A hydraulic press head carries a large pressure gauge that the operator reads from the front. This part holds the gauge off the head's front plate, between drives that stand out up to 450 mm.

Datum: the gauge axis where it meets the plate; x right, z up.
- Gauge: case 180 mm across, 1.6 kg, back face 280 mm in front of the plate. Its rear stud is M20 × 1.5, 18 mm long, with a 10 mm nut.
- Plate: two M8 threads at x −40, z ±45.
- A gear unit fills the space left of x −142. A pointer stands on the plate above z 102.
- The gauge's hose joins it 135 mm below the gauge axis and 20 mm in front of the back face. It may tug there with 50 N in any direction.
- The fixings must be reachable from the front before the gauge goes on.
- Indoors, with scale and oil mist.
- Ten a year.

The gauge needs a flat seat 280 mm out and a flat foot on the plate, with room behind the seat for a nut. One strip of 6 mm S235, laser-cut and bent twice into a C, gives all three without welding.

- The front face is 190 × 190 mm, so it backs the whole 180 mm case. A 21 mm hole takes the stud.
- The single web stands at the left, its outer face at x −95, clear of the gear unit. The right side stays open for the hand that turns the nut.
- The foot has two 9 mm holes for M8 screws. In line with them, the front face has 16 mm holes that pass the 13 mm screw heads and the key. The gauge then covers these holes.
- A sideways tug of 50 N at the hose's joint, 300 mm out, bends the web with 15 N m. Over a 190 × 6 mm section that is 13 MPa. The joint's 135 mm drop also twists the web with 6.8 N m, which adds 3 MPa of shear.

The model, in build123d:

```python
"""Gauge bracket: x right, y forward from the plate, z down from the top edge. The gauge axis is at x 0, z 95."""

from functools import cache
from build123d import *

X, Y, Z = Vector(1, 0, 0), Vector(0, 1, 0), Vector(0, 0, 1)
ADD, CUT = Mode.ADD, Mode.SUBTRACT
ON_BASE = (Align.CENTER, Align.CENTER, Align.MIN)
SIDES = (-1, 1)
MIDDLE = [(0, 0)]
CLEARANCE = {4: 4.5, 5: 5.5, 6: 6.6, 8: 9, 10: 11, 12: 13.5, 16: 17.5, 20: 22, 24: 26}


def row(count, pitch):
    """Evenly spaced places about zero."""
    return [(k - (count - 1) / 2) * pitch for k in range(count)]


def grid(columns, x_pitch, rows, y_pitch, centre=(0, 0)):
    return [(centre[0] + x, centre[1] + y) for y in row(rows, y_pitch) for x in row(columns, x_pitch)]


GAUGE_OUT = 280
GAUGE_BRACKET = ([(0, 3), (-92, 3), (-92, GAUGE_OUT - 3), (95, GAUGE_OUT - 3)], 6, 190)
GAUGE_SCREWS = grid(1, 0, 2, 90, (-40, 0))


def at(origin, z_dir=Z, x_dir=None):
    """A place with its own z and x directions."""
    if x_dir is None:
        x_dir = Y if abs(z_dir.X) > 0.9 else X
    return Plane(origin, x_dir, z_dir).location


def level(z):
    return Pos(0, 0, z)


def spots(face, points):
    return [face * Pos(*p) for p in points]


def boss(face, d, height, points=MIDDLE, mode=ADD):
    """Cylinders that stand on a face, or reach under it if the height is negative."""
    with Locations(*spots(face * level(min(height, 0)), points)):
        Cylinder(d / 2, abs(height), align=ON_BASE, mode=mode)


def bore(face, d, depth, points=MIDDLE, lead_in=0):
    boss(face, d, -depth, points, CUT)
    if lead_in:
        with Locations(*spots(face * level(-lead_in), points)):
            Cone(d / 2, d / 2 + lead_in, lead_in, align=ON_BASE, mode=CUT)


def outline(points):
    """A closed sketch through (x, y) or (x, y, corner radius)."""
    with BuildSketch(mode=Mode.PRIVATE) as plan:
        Polygon(*[p[:2] for p in points], align=None)
        for x, y, *radius in points:
            if radius:
                fillet(plan.vertices().sort_by_distance((x, y, 0))[0], radius[0])
    return plan.sketch


def plate(points, thickness, face=Location(), mode=ADD):
    extrude(face * outline(points), thickness, dir=Plane(face).z_dir, mode=mode)


def bend_radius(thickness):
    return 1.25 * thickness


def folded(path, thickness, width):
    """Sheet bent along a path of its middle plane, from z = 0 to its width."""
    points = [Vector(p) for p in path]
    ways = [(b - a).normalized() for a, b in zip(points, points[1:])]
    skins = []
    for side in SIDES:
        offsets = [Z.cross(way) * (side * thickness / 2) for way in ways]
        skin = [tuple(points[0] + offsets[0])[:2]]
        for k in range(1, len(ways)):
            outer = ways[k - 1].cross(ways[k]).Z * side < 0
            skin.append((*tuple(points[k] + offsets[k - 1] + offsets[k])[:2], bend_radius(thickness) + outer * thickness))
        skins.append([*skin, tuple(points[-1] + offsets[-1])[:2]])
    plate(skins[0] + skins[1][::-1], width)


@cache
def make_gauge_bracket():
    with BuildPart() as piece:
        _, thickness, width = GAUGE_BRACKET
        folded(*GAUGE_BRACKET)
        face = at((0, GAUGE_OUT, width / 2), Y)
        bore(face, 21, thickness)
        bore(face, 16, thickness, GAUGE_SCREWS)
        bore(face, CLEARANCE[8], GAUGE_OUT, GAUGE_SCREWS)
    return piece.part


result = make_gauge_bracket()
```
